Where a servo's lead leaves its plastic case, the wires must not chafe or bend sharply, and a tug should not go straight to the solder joints.
- Lead: flat, three cores side by side, each 1.3 mm across.
- Opening: 5.3 mm wide and 2.8 high, through a wall 1.2 mm thick. The case's seam runs across it, so the piece is laid in before the case is closed.
- Outside, it may stand out by no more than 3 mm, so that the servo still tilts into its panel. Inside, 3 mm is free behind the wall.
- The lead is threaded through before its wires are soldered.
- Air from 0 to 55 °C.
- 500,000 a year.

Soft TPE can do all three jobs in one moulding: line the hole, grip the lead and bend with it.

The slot is 3.9 mm wide but only 1.15 high, so it squeezes the 1.3 mm cores by 0.15. The neck is 2.95 mm high in a 2.8 mm opening, and closing the case presses it onto the lead a little more. How hard a pull this holds has to be tested.

On each side of the wall the piece widens to 6.4 x 3.8 mm, about 0.5 mm over the opening all round, which keeps it from slipping through either way. The neck is 1.25 mm long, just over the wall's thickness. Outside, a tapered nose with a rounded end stands out 2.4 mm and carries the lead past the edge. The inner flange is 1.2 mm thick. The slot is formed by a slide that pulls out along the lead.

The model, in CadQuery:

```python
"""Grommet. x = 0 is the case's outer face."""

import cadquery as cq

WALL = 1.2
LEAD_IN = 0.3
CORE_D = 1.3
GROMMET_W = 6.4
GROMMET_H = 3.8
GROMMET_OUT = 2.4
GROMMET_R = 0.9
NECK_W, NECK_H, FLANGE_T = 5.3, 2.8, 1.2
SQUEEZE = 0.15  # the notch on the grommet's neck, and the grommet on the lead

outline = cq.Sketch().rect(GROMMET_W, GROMMET_H).vertices().fillet(GROMMET_R)

head = (
    cq.Workplane("YZ")
    .placeSketch(outline)
    .extrude(GROMMET_OUT, taper=5)
    .faces(">X")
    .edges()
    .fillet(LEAD_IN)
)
neck = cq.Workplane("YZ").rect(NECK_W, NECK_H + SQUEEZE).extrude(-WALL - 0.05)
flange = (
    cq.Workplane("YZ")
    .workplane(offset=-WALL - 0.05)
    .placeSketch(outline)
    .extrude(-FLANGE_T)
)
slot = (
    cq.Workplane("YZ")
    .slot2D(3 * CORE_D, CORE_D - SQUEEZE)
    .extrude(GROMMET_OUT + WALL, both=True)
)

result = head.union(neck).union(flange).cut(slot)
```
